A robotic mower carries its battery in a bay that opens downward. This part closes the bay. Datum: the centre of the opening, on the flat underside of the tub.

- Opening: 104 × 50 mm.
- A steel strap, 140 × 20 mm, crosses the opening and holds the battery. It stands 1.5 mm below the underside; its two screw heads, at (±64, 0), reach 4.8 mm below.
- The tub has eight 3.2 mm pilot holes for thread-forming screws, at (±83, ±22) and (±32, ±36).
- A foam sheet 2.4 mm thick seals the joint and must end up 1.6 mm thick all round.
- A guard plate begins 45 mm ahead of the datum. Stay within 12 mm of the underside, to clear the grass.
- Water jets from below, stones, wet clippings; 5 to 40 °C.
- Workshops remove it to change the battery.
- 20,000 a year.

The cover must clear the strap's screw heads and squeeze the foam evenly, however hard the screws are driven.

I mould it in PP-GF30, which is stiff between screws and indifferent to water. The plate is 184 × 86 × 3 mm, which takes in all eight holes and stops 2 mm short of the guard.

Round each 4.4 mm screw hole stands a 7 mm spacer, 1.6 mm high. It meets the tub and stops the foam at 1.6 mm, a squeeze of one third.

The middle is dished over 143 × 57 mm, so the strap fits inside the seal. The dish floor lies 5.6 mm below the tub, 0.8 mm under the screw heads. Its walls lean 8° for the mould and stiffen the plate. The floor is 3 mm thick like the rest, and the whole part reaches 8.6 mm down, inside the 12 mm allowed.

CAD program (CadQuery, mm):

```python
"""Hatch, drawn where it sits in the mower: the datum, the centre of the opening on the tub's underside, lies at (0, 56, 48). z points up, and -y ahead."""

import cadquery as cq

CLEAR4 = 4.4
WALL = 3  # structural mouldings
GASKET = 1.6
TUB_LOW = 48
BAY_FRONT = 31
BAY_BACK = 81
BAY_Y = (BAY_FRONT + BAY_BACK) / 2
STRAP_SCREWS = [(64, BAY_Y)]
HATCH_HALF, HATCH_FRONT, HATCH_BACK = 92, 13, 99
HATCH_SCREWS = [(83, BAY_Y - 22), (83, BAY_Y + 22), (32, HATCH_FRONT + 7), (32, HATCH_BACK - 7)]


def both(points):
    """Each place and its twin across the middle plane."""
    return [(side * p[0], *p[1:]) for p in points for side in (1, -1)]


def oblong(width, length, radius):
    return cq.Sketch().rect(width, length).vertices().fillet(radius)


def hatch_plan():
    return oblong(2 * HATCH_HALF, HATCH_BACK - HATCH_FRONT, 12)


def hatch_dish(grow=0):
    return oblong(2 * STRAP_SCREWS[0][0] + 15 + 2 * grow, BAY_BACK - BAY_FRONT + 7 + 2 * grow, 4 + grow)


top = TUB_LOW - GASKET

plate = cq.Workplane("XY", origin=(0, BAY_Y, top)).placeSketch(hatch_plan()).extrude(-WALL)
dish = cq.Workplane("XY", origin=(0, BAY_Y, top - WALL)).placeSketch(hatch_dish(2.5)).extrude(WALL - 7, taper=8)
pads = cq.Workplane("XY", origin=(0, 0, top)).pushPoints(both(HATCH_SCREWS)).circle(7 / 2).extrude(GASKET)
pocket = cq.Workplane("XY", origin=(0, BAY_Y, top)).placeSketch(hatch_dish()).extrude(-4, taper=8)
holes = (
    cq.Workplane("XY", origin=(0, 0, top - WALL))
    .pushPoints(both(HATCH_SCREWS))
    .circle(CLEAR4 / 2)
    .extrude(WALL + GASKET)
)

result = plate.union(dish).union(pads).cut(pocket).cut(holes)
```
